A robot's welding torch has a live brass socket, held in an aluminium clamp that people can touch. An insulating liner has to separate the two.

1. The clamp's bore is 28 mm in diameter and 40 mm long.
2. The socket is 22 mm outside and fills the clamp's rear 36 mm. It slides in from the rear and comes out when the torch is serviced; the liner then stays in the clamp.
3. Two M6 set screws come radially through one side of the clamp, 18 and 29 mm from its rear end. Their tips end 13 mm from the axis, on ceramic pads that press on the torch neck.
4. Together the screws press with about 2 kN, which the liner carries on its far side.
5. The socket is at welding voltage and may reach 120 °C.
6. 1,000 a year.

Heat and steady pressure together rule out the common thermoplastics: at 120 °C nylon or acetal would creep under the screws and the torch would work loose. Phenolic laminate insulates, keeps its shape at that temperature and turns well from rod.

The pressure is modest, 2,000 / (22 × 36) = 2.5 MPa over the projected area, so a plain sleeve is enough. Its wall fills the 3 mm between the clamp and the socket.

The fits differ on purpose. The outside is 28.08 mm, a press fit, so the liner stays in the clamp. The bore needs about 22.1 mm in the clamp, so that the socket slides out by hand. The press closes it by nearly 0.08 mm: turned to 22.1 mm, it would leave the socket only about 0.02 mm of play, and the socket might bind. So the bore is turned to 22.2 mm, which the press brings to about 22.1 mm. Both ends have a lead-in.

The screw tips end inside the wall, so the liner has two 6.6 mm holes on that side, through which an M6 screw passes without touching. It runs the clamp's full 40 mm, so only the two screw tips face the socket bare, 2 mm clear of it.

CAD program (build123d, mm):

```python
"""Clamp liner, along z: the clamp's rear end is at z = 275, and the set screws come in from +x."""

import math
from build123d import *

CUT = Mode.SUBTRACT


def polar(radius, angle, centre=(0, 0)):
    return centre[0] + radius * math.cos(math.radians(angle)), centre[1] + radius * math.sin(math.radians(angle))


def grid(us, vs):
    return [(u, v) for u in us for v in vs]


PRESS = 0.04
LEAD_IN = 0.5
CLEARANCE = {3: 3.4, 4: 4.5, 5: 5.5, 6: 6.6, 8: 9, 10: 11, 12: 13.5, 16: 18}
CLAMP_D, CLAMP_FROM, CLAMP_TO = 40, 275, 315
NECK_SOCKET_D = 22
LINER_D = 28
NECK_SEAL = 284


def spot(axis, level, u=0, v=0):
    """The point at a level along an axis; u and v are the other two coordinates, in the order x, y, z."""
    return Vector({"x": (level, u, v), "y": (u, level, v), "z": (u, v, level)}[axis[-1]])


def corners(circles, inset=0):
    """Each corner of an outline: its centre, its radius, and the directions of the outward normal before and after it."""
    normals = [math.degrees(math.atan2(b[1] - a[1], b[0] - a[0]) - math.acos((a[2] - b[2]) / math.dist(a[:2], b[:2])))
               for a, b in zip(circles, [*circles[1:], circles[0]])]
    return [((u, v), r - inset, start, start + (end - start) % 360 - 360 * (r < 0))
            for (u, v, r), start, end in zip(circles, [normals[-1], *normals], normals)]


def sketch(circles, axis, level, inset=0):
    """The face inside an outline, square to an axis."""
    if len(circles) == 1:
        u, v, r = circles[0]
        return Face(Wire.make_circle(r - inset, Plane(spot(axis, level, u, v), z_dir=spot(axis, 1))))
    arcs = [[spot(axis, level, *polar(r, angle, centre)) for angle in (a, (a + b) / 2, b)] for centre, r, a, b in corners(circles, inset)]
    edges = []
    for arc, following in zip(arcs, [*arcs[1:], arcs[0]]):
        if (arc[0] - arc[2]).length > 1e-4:
            edges.append(Edge.make_three_point_arc(*arc))
        edges.append(Edge.make_line(arc[2], following[0]))
    return Face(Wire(edges))


def rod(d, axis, a, b, points=((0, 0),), mode=Mode.ADD):
    """Extrudes a circle at each point."""
    return extrude([sketch([(*p, d / 2)], axis, a) for p in points], abs(b - a), dir=spot(axis, b - a).normalized(), mode=mode)


def bore(d, axis, a, b, points=((0, 0),)):
    return rod(d, axis, a, b, points, CUT)


def turned(profile, axis, at=(0, 0), mode=Mode.ADD):
    """Revolves a closed profile of (diameter, level) points."""
    face = Face(Wire.make_polygon([spot(axis, level, at[0] + d / 2, at[1]) for d, level in profile]))
    return revolve(face, Axis(spot(axis, 0, *at), spot(axis, 1)), mode=mode)


def stepped(start, *steps, bore=False):
    """The (diameter, level) points of a stepped shaft or bore, from steps of (diameter, end), with a lead-in at both ends."""
    points = [p for (d, end), begin in zip(steps, [start, *(end for _, end in steps)]) for p in ((d, begin), (d, end))]
    (first, _), (last, end), edge = points[0], points[-1], 2 * LEAD_IN * (1 if bore else -1)
    return [(first + edge, start), (first, start + LEAD_IN), *points[1:-1], (last, end - LEAD_IN), (last + edge, end)]


def lathed(outside, inside=None):
    """Revolves a piece about z from its outside and inside profiles."""
    return turned([*outside, *(inside or [(0, outside[0][1]), (0, outside[-1][1])])[::-1]], "z")


LINER_PROFILES = (stepped(CLAMP_FROM, (LINER_D + 2 * PRESS, CLAMP_TO)), stepped(CLAMP_FROM, (NECK_SOCKET_D + 0.2, CLAMP_TO), bore=True))  # it insulates the clamp; the press closes its bore by nearly 0.08
CLAMP_GRUBS, CLAMP_GRUB = (NECK_SEAL + 9, NECK_SEAL + 20), (6, 6)

with BuildPart() as liner:
    lathed(*LINER_PROFILES)
    bore(CLEARANCE[CLAMP_GRUB[0]], "x", 0, CLAMP_D, grid((0,), CLAMP_GRUBS))

result = liner.part
```
